Filler wire reaches a laser weld through a straight stainless tube of 8 mm, and this small holder lets the installer set that tube's angle and its distance from the weld, then lock both. The tube's axis runs 20 mm in front of a flat on a bracket arm 10 mm thick, through which one M5 screw enters the holder by 8 mm, square to the tube. The tube stands near 35° to the beam and may be pushed along its length with 100 N; spatter falls around it, and 200 holders are made a year.

Two adjustments need two locks, and a plain round pin can hold both. It is turned from 6061 bar, Ø16 and 30 mm long, and anodised.

Its end face bears on the bracket's flat. The M5 screw enters there, so the pin turns about its own axis to set the angle, and one screw fixes it. The thread is 10 mm deep, for 8 mm of screw.

A cross hole of 8.1 mm, 20 mm from that face, lets the tube slide. It leaves almost 4 mm of metal on each side. An M4 set screw comes in from the free end, along the pin, and presses the tube against the far side of the hole. The drilling for the M5 thread stops 3.5 mm short of the cross hole, so the two screws never meet. The grip against 100 N is to be tested.

The model, in CadQuery:

```python
"""Guide swivel. The pin lies along Z: the tube's axis crosses it at the origin, along Y, and the bracket's flat is at z = -20."""

import cadquery as cq

PITCH = {4: 0.7, 5: 0.8}

GUIDE_D = 8
SWIVEL_FOOT = 20

# pin
swivel = (
    cq.Workplane("XY", origin=(0, 0, -SWIVEL_FOOT))
    .circle(16 / 2)
    .extrude(SWIVEL_FOOT + 10)
    .faces("<Z or >Z")
    .edges()
    .chamfer(0.5)
)

# guide
guide = cq.Workplane("XZ").circle((GUIDE_D + 0.1) / 2).extrude(10, both=True)
swivel = swivel.cut(guide)

# set screw, M4, through to the guide
swivel = swivel.faces(">Z").workplane(origin=(0, 0, 10)).hole(4, 6.5 + 1)

# swivel screw, M5, with its core drilled three pitches beyond the thread
result = (
    swivel.faces("<Z")
    .workplane(origin=(0, 0, -SWIVEL_FOOT))
    .cboreHole(5 - PITCH[5], 5, 10, 10 + 3 * PITCH[5])
)
```
